The operator starts and stops a bonding machine from this lid. Datum: mid-width, y 0 at the cabinet front, negative towards the operator; mm.

- It covers a skirt with outer faces at x ±366 and y −175 and corners of 60 radius. Behind it, the machine's bed begins at y 2, with its top at the same level.
- It rests on a ledge reaching 24 in from the skirt's faces, and at the rear on a bearer from y −22 to 2.
- M4 screws from above: (±356, −12), (±356, −55), (±298, −161), (0, −161).
- Two start buttons, rims 29 across, with at least 550 between rims so that one forearm can't press both. An emergency stop goes between them. All three have 22 mm bodies and nuts 25 across.
- A slap of 100 N on the stop must not make it feel loose.
- Wrists lie on the front edge. 60 a year.

The slap sets the thickness. Between ledge and bearer the lid spans 129 mm. Taking a strip 100 mm wide, 100 N bends a 2.66 mm sheet by 0.14 mm; 1.52 mm would give 0.7 mm and feel tinny. So it's a flat piece of 2.66 mm DC01, with no folds or stiffeners.

The outline matches the skirt, 732 mm wide with 60 mm corners. The rear edge stops at y 1.5, half a millimetre short of the bed, so the lid lifts out freely.

The start buttons are at x ±302, which leaves 575 mm between their rims. Their nuts end near x ±315, clear of the ledge at ±342. The stop is midway on the same line, y −82. All three holes are 22.3 mm.

The laser cuts everything in one pass. The edges are dressed by hand for the wrists' sake before powder coating.

CAD program (build123d, mm):

```python
"""Console top."""

from math import cos, radians, tan
from build123d import *

DOWN = (0, 0, -1)
PANEL = 2.66
CLEAR = {3: 3.4, 4: 4.5, 5: 5.5, 6: 6.6, 8: 9, 10: 11}
BUTTON_HOLE = 22.3  # IEC 60947-5-1
FRAME_Y = (2, 716)
CONSOLE_W = 732
CONSOLE_D = 175
CONSOLE_R = 60
CONSOLE_SCREWS = [(-356, -12), (356, -12), (-356, -55), (356, -55), (-298, -161), (0, -161), (298, -161)]
START_X, START_Y = 302, -82


def grid(xs, ys, zs):
    """Every point that the coordinates give; each is one number or several."""
    xs, ys, zs = (v if isinstance(v, (tuple, list, range)) else (v,) for v in (xs, ys, zs))
    return [(x, y, z) for x in xs for y in ys for z in zs]


def level(points, z):
    return [(x, y, z) for x, y in points]


def boss(d, points, way, length, mode=Mode.ADD):
    with Locations(*[Plane(p, z_dir=way) for p in points]):
        Cylinder(d / 2, length, align=(Align.CENTER, Align.CENTER, Align.MIN), mode=mode)


def drill(d, points, way, depth):
    boss(d, points, way, depth, Mode.SUBTRACT)


def rounded_path(corners):
    """Lines and tangent arcs through corners (point, radius); call it inside BuildLine."""
    here = corners[0][0]
    for (before, _), (corner, r), (after, _) in zip(corners, corners[1:], corners[2:]):
        into, out = (corner - before).normalized(), (after - corner).normalized()
        half = radians(into.get_angle(out)) / 2
        start = corner - into * r * tan(half)
        Line(here, start)
        here = corner + out * r * tan(half)
        if r:
            ThreePointArc(start, corner + (out - into).normalized() * r * (1 / cos(half) - 1), here)
    Line(here, corners[-1][0])


def outline(plane, corners):
    """A closed sketch through corners (u, v) or (u, v, radius); the first is sharp."""
    with BuildSketch(plane) as shape:
        with BuildLine():
            rounded_path([(Vector(c[:2]), c[2] if len(c) > 2 else 0) for c in [*corners, corners[0]]])
        make_face()
    return shape.sketch


def prism(plane, corners, length, mode=Mode.ADD):
    extrude(outline(plane, corners), length, dir=plane.z_dir, mode=mode)


def console_edge(back):
    x = CONSOLE_W / 2
    return [(x, back), (x, -CONSOLE_D, CONSOLE_R), (-x, -CONSOLE_D, CONSOLE_R), (-x, back)]


with BuildPart() as p:
    prism(Plane.XY.offset(-PANEL), console_edge(FRAME_Y[0] - 0.5), PANEL)
    drill(CLEAR[4], level(CONSOLE_SCREWS, 0), DOWN, PANEL)
    drill(BUTTON_HOLE, grid((-START_X, 0, START_X), START_Y, 0), DOWN, PANEL)

result = p.part
```
